A welded steel pedestal carries a tube beam on which a robot carriage runs; this part joins the two. Measure x along the beam from the middle of the pedestal's foot, and y across it. Below are two upright cheeks from x = -182 to 567, with outer faces at y = ±50. Above is the beam's underside, 160 mm wide and flat over the middle 136 mm, with M8 threads 8 mm deep at x = -170, 70, 310 and 550, y = ±63. The joint carries 1.6 kN of weight, 0.9 kN of it as far out as x = 1,020, 280 N m of twist about the beam, and 1.24 kN along it when the carriage brakes at its drive's peak force. The beam must unscrew from below for overhaul in a warm, dusty moulding shop. 300 are needed a year.

The part has to spread a twisting beam on to two thin cheeks, so it is one flat plate welded to both. It measures 755 x 160 mm, as wide as the beam.

The bolts lie 13 mm outside the cheeks, which leaves them open to a key from below. A 16 mm washer still clears the cheek by 5 mm, so the weld there must stay smaller than that.

Thickness follows from those 13 mm. If only two bolts held the twist, levered over the far cheek, each would pull 280/0.113/2 = 1.2 kN, or 16 N m at the near cheek. A 40 mm strip of 12 mm plate has 960 mm³, so it sees about 17 MPa. The overhung carriage adds only about 0.2 kN to a bolt.

S235 plate is laser-cut, as it welds readily and the outline is plain. The eight 9 mm holes are drilled in a jig after welding, because the heat would pull holes cut earlier away from the beam's threads.

CAD program (build123d, mm):

```python
"""Pedestal top."""

import math
from build123d import *

X, Y, Z = Vector(1, 0, 0), Vector(0, 1, 0), Vector(0, 0, 1)
BOTH = (-1, 1)
CLEAR = {3: 3.4, 4: 4.5, 5: 5.5, 6: 6.6, 8: 9, 12: 13.5}
PLATE_T = 12
TOP_X = (-185, 570)
BEAM_BOLTS = [(-170 + 240 * k, 63 * s) for k in range(4) for s in BOTH]
BEAM_W = 160


def on_z(z, points):
    return [(x, y, z) for x, y in points]


def frame(at, z=Z, x=None):
    return Location(Plane(at, x_dir=x or (Y if abs(Vector(z).X) > 0.9 else X), z_dir=z))


def outline(corners):
    """A face from corners (u, v) or (u, v, radius)."""
    spots, edges, ends = [Vector(c[0], c[1]) for c in corners], [], []
    for k, corner in enumerate(corners):
        here = spots[k]
        back, on = (spots[k - 1] - here).normalized(), (spots[(k + 1) % len(spots)] - here).normalized()
        if len(corner) < 3:
            ends.append((here, here))
            continue
        r, half = corner[2], math.radians(back.get_angle(on)) / 2
        ends.append((here + back * (r / math.tan(half)), here + on * (r / math.tan(half))))
        edges.append(Edge.make_three_point_arc(ends[-1][0], here + (back + on).normalized() * (r / math.sin(half) - r), ends[-1][1]))
    edges += [Edge.make_line(a[1], b[0]) for a, b in zip(ends, ends[1:] + ends[:1]) if (a[1] - b[0]).length > 1e-6]
    face = Face(Wire(edges))
    return face if face.normal_at().Z > 0 else -face


def rectangle(us, vs, r=0):
    return outline([(u, v, r) if r else (u, v) for u, v in ((us[0], vs[0]), (us[1], vs[0]), (us[1], vs[1]), (us[0], vs[1]))])


def span(size, middle=0):
    return middle - size / 2, middle + size / 2


def along_z(zs, *faces, mode=Mode.ADD):
    extrude([Plane.XY.offset(zs[0]) * f for f in faces], amount=zs[1] - zs[0], dir=Z, mode=mode)


def block(xs, ys, zs, r=0, mode=Mode.ADD):
    along_z(zs, rectangle(xs, ys, r), mode=mode)


def bosses(d, points, way, length, mode=Mode.ADD):
    with Locations(*[frame(p, way) for p in points]):
        Cylinder(d / 2, length, align=(Align.CENTER, Align.CENTER, Align.MIN), mode=mode)


def holes(d, points, way, depth):
    bosses(d, points, way, depth, Mode.SUBTRACT)


with BuildPart() as top:
    block(TOP_X, span(BEAM_W), (0, PLATE_T), 6)
    holes(CLEAR[8], on_z(0, BEAM_BOLTS), Z, PLATE_T)

result = top.part
```
